Two jaws of a robot's claw pivot in this part, which sits on the end of a hollow turning spindle. The spindle's front end is the datum.

- Spindle: 15 mm outside, 10 mm inside, with two opposite 3.5 mm holes 7 mm behind its end for dog screws M5. A support washer lies 21 mm behind the end.
- A 9.8 mm rod slides through the spindle. Its cross pin moves from 10 to 30 mm ahead of the datum and works the jaws by links on cranks of 17 mm, one link 6.6 mm above the middle plane and the other as far below it.
- Jaws: 16 mm thick, on 6 mm pins 24 mm long, 40 mm ahead and 16 mm to each side of the axis. They swing out by 70 degrees.
- The rod pulls with up to 2.4 kN, half of it on each jaw. Roll torque up to 12 N·m. Payload 10 kg, 95 mm ahead.
- Rain and dirt; 25 a year.

The part is a fork: a solid root on the spindle and two cheeks that hold the jaw pins at both ends. I mill it from 25 mm aluminium 7075, because the cheeks are thin and only 4 mm of metal surrounds each pin on the outer side.

The slot is 16.4 mm wide, 0.2 mm more than the jaws on each side, which leaves cheeks of 4.3 mm. Each pin carries its link's pull of 1.2 kN and, at right angles to it, the reaction of the grip, which is up to 1,200 × 17 / 55 = 371 N on a load 55 mm ahead of the pins, so up to √(1,200² + 371²) = 1,256 N together. The pins enter each cheek by 3.8 mm, so their seats are 20.2 mm apart from middle to middle. As the link pulls 6.6 mm off the middle plane, the cheek beside it takes 1,200 × (10.1 + 6.6) / 20.2 = 992 N of the pull and half the reaction, 1,009 N together. This presses on it with 1,009 / (3.8 × 6) = 44 MPa. The slot starts 3 mm ahead of the spindle, so rod pin and links move freely in it.

The root has a 15.02 mm bore, 21 mm deep, and its rear face rests on the washer. A 10.2 mm hole lets the rod through. Two M5 dog screws enter through the broad faces; at 12 N·m each carries 800 N, 83 MPa in shear on its dog.

The pin holes are reamed to 5.98 mm for a press fit. In plan the root is 24 mm wide and the fork 46 mm.

The model, in CadQuery:

```python
"""Palm. X runs forward along the spindle, whose front end, the datum, lies at X = 855; the broad faces look along Z."""

import cadquery as cq

PIN_PRESS = 0.02
SPINDLE = (676, 855)
PALM_FROM = 834
PALM_FORK = 858
JAW_X = 895
JAW_Y = 16
JAW_W = 16
PALM_GAP = JAW_W + 0.4
PALM_BORE = 15.02

half = [(PALM_FROM, 12), (PALM_FORK + 2, 12), (JAW_X - 6, JAW_Y + 7), (JAW_X + 7, JAW_Y + 7)]

palm = (
    cq.Workplane("XY")
    .polyline(half + [(x, -y) for x, y in reversed(half)])
    .close()
    .extrude(12.5, both=True)
    .edges("|Z and (not <X)")
    .fillet(7)
)

fork = cq.Workplane("XY", origin=(PALM_FORK, 0, 0)).box(
    JAW_X + 8 - PALM_FORK, 60, PALM_GAP, centered=(False, True, True)
)
palm = palm.cut(fork)

# Spindle bore and the smaller hole through to the fork
spindle_end = cq.Workplane("YZ", origin=(PALM_FROM, 0, 0))
palm = palm.cut(spindle_end.circle(PALM_BORE / 2).extrude(SPINDLE[1] - PALM_FROM))
palm = palm.cut(spindle_end.circle(10.2 / 2).extrude(PALM_FORK - PALM_FROM))

# Dog screws, through both walls of the bore, and jaw pins
palm = (
    palm.copyWorkplane(cq.Workplane("XY", origin=(0, 0, 12.5)))
    .pushPoints([(SPINDLE[1] - 7, 0)])
    .hole(5)
    .copyWorkplane(cq.Workplane("XY", origin=(0, 0, 12.5)))
    .pushPoints([(JAW_X, -JAW_Y), (JAW_X, JAW_Y)])
    .hole(6 - PIN_PRESS)
)

result = palm
```
